- Purpose: hides a key lock in the front of a household dispenser and keeps drips and crumbs out of it. Care staff remove it by hand or with a key's tip when they need the lock, then put it back.
- Datum: z 0, positive outward. At the well's centre the housing's outer skin lies at z 0.2; it is a cone of radius 128, leaning back by 3.5°.
- It sits in a round well, 26 mm across at its floor (z −7) and 26.1 near the mouth. A radius of 0.7 rounds the corner between floor and wall. From z −1.8 outward the mouth flares by 30° a side.
- The lock's head stands in the middle of that floor: 19 mm across, 2 mm high. Nothing may press on it.
- It should not stand out from the skin, where a cloth would catch it.
- No load but its own hold; it must stay in when the machine is carried.
- Yearly need: 3,000.

It must hold without a clip and survive being levered out, which suits a soft cap that is slightly too large. TPE, injection moulded, does that in one piece.

The skirt is 26.56 mm across just above the chamfer at its end, so it is 0.54 mm tight there and still 0.35 where the flare begins. It is about 1.7 mm thick and reaches the floor, which sets the depth.

With a sharp outer corner it wouldn't get there: the corner would land on the 0.7 mm radius round the well's floor. The cap could then stand up to 0.7 mm too high, with its middle 0.2 mm proud of the skin and its upper edge, which should be flush, about 0.7, where a cloth catches it. So that corner has a chamfer of 1 mm, which clears the radius and leaves a ring 0.7 mm wide to stand on the floor.

Inside, the cap is hollow from z −2 down and 23 mm wide. That leaves 3 mm over the lock's head and 2 beside it.

The face lies 0.5 mm below the skin at its middle and falls off to the edge. With the flared mouth this leaves a groove for a fingernail or key tip.

The piece is round and hollow from behind, so the mould parts at the chamfer's outer edge and needs no slides.

The model, in FreeCAD:

```python
"""Plinth insert. A soft cap, 0.5 tight in its well, that a carer prises out to reach the key lock."""

import FreeCAD as App
import Part
from FreeCAD import Vector

INSERT_D = 26
INSERT_SEAT = 7
INSERT_CHAMFER = 1  # clears the radius of 0.7 round the well's floor


def turned(profile):
    """A half section in (radius, Z), revolved about Z."""
    points = [Vector(u, 0, v) for u, v in profile]
    face = Part.Face(Part.makePolygon(points + points[:1]))
    return face.revolve(Vector(0, 0, 0), Vector(0, 0, -1), 360)


r = INSERT_D / 2
cap = turned([
    (0, -2),
    (r - 1.5, -2),
    (r - 1.4, -INSERT_SEAT),
    (r + 0.28 - INSERT_CHAMFER, -INSERT_SEAT),
    (r + 0.28, INSERT_CHAMFER - INSERT_SEAT),
    (r + 0.22, -1.2),
    (r - 0.4, -0.6),
    (0, -0.3),
])

result = cap
Part.show(result)
```
